To fold a spraying drone's arm, the user pulls an index pin out by this part, against a spring of 2.5 N that rises to 7 N over 5.5 mm of travel. Measured from the arm's outer face, a guide 8 mm in diameter stands out 8 mm, with a collar 11 mm across and 1 mm thick at its root; the pin's 3 mm stem comes through the guide's end and carries an M3 thread from 8 to 11 mm when locked. Fingers may be wet or gloved, grit and pesticide mist are everywhere, and 1,200 are needed a year.

A cup over the guide gives the fingers more length than a disc on the stem's end would, and keeps grit off the sliding stem. I turn it from 303 stainless, which cuts freely and stands the spray.

The floor is 3 mm thick, which uses the whole M3 thread, six turns. It rests on the guide's end and so sets the locked position. Thread locker keeps the knob from turning on the stem, which would shift that position by 0.5 mm a turn. The skirt reaches down to 1.5 mm from the arm's face, 0.5 mm clear of the collar, so the floor always lands first. Pulled out by 5.5 mm, the skirt still covers the last 1 mm of the guide.

The bore is 8.5 mm, 0.25 mm clear all round. The outside is 11 mm, flush with the collar, which leaves a 1.25 mm wall, and 0.75 mm at the bottom of the grip's grooves. A 0.8 mm chamfer breaks the outer edge.

A smooth outside would be too slippery for wet or gloved fingers: at a friction of 0.1 the 7 N pull takes a pinch of 35 N. So five V grooves run round the knob, 1 mm wide, 0.5 mm deep and 1.5 mm from one to the next. Their 45-degree flanks stand across the pull: if only a quarter of the pinch bears on them, 9 N is enough. A diamond knurl would grip too, but it needs a knurling tool; the grooves are cut with a turning tool, before the bore so that the thin wall does not give.

The part in CadQuery (millimetres):

```python
"""Lock knob. A cup over the guide, grooved for the fingers and screwed onto the pin's stem."""

import cadquery as cq

KNOB_D, KNOB_L, KNOB_FLOOR = 11, 9.5, 3
GROOVES, GROOVE_DEEP, GROOVE_PITCH = 5, 0.5, 1.5  # V grooves with 45-degree flanks, across the pull
LOCK_STEM = 3
GUIDE_D = 8
GUIDE_OUT = 8

KNOB_TOP = GUIDE_OUT + KNOB_FLOOR
GROOVE_ZS = [KNOB_TOP - 2 - GROOVE_PITCH * k for k in range(GROOVES)]
KNOB_GRIP = [
    (KNOB_D / 2 - deep, z + rise)
    for z in GROOVE_ZS
    for deep, rise in ((0, GROOVE_DEEP), (GROOVE_DEEP, 0), (0, -GROOVE_DEEP))
]
KNOB_OUTSIDE = [
    (KNOB_D / 2 - 0.8, KNOB_TOP),
    (KNOB_D / 2, KNOB_TOP - 0.8),
    *KNOB_GRIP,
    (KNOB_D / 2, KNOB_TOP - KNOB_L),
]
KNOB_BORE = GUIDE_D + 0.5

knob = (
    cq.Workplane("XZ")
    .polyline([
        (LOCK_STEM / 2, KNOB_TOP),
        *KNOB_OUTSIDE,
        (KNOB_BORE / 2, KNOB_TOP - KNOB_L),
        (KNOB_BORE / 2, GUIDE_OUT),
        (LOCK_STEM / 2, GUIDE_OUT),
    ])
    .close()
    .revolve(360, (0, 0, 0), (0, 1, 0))
)

result = knob
```
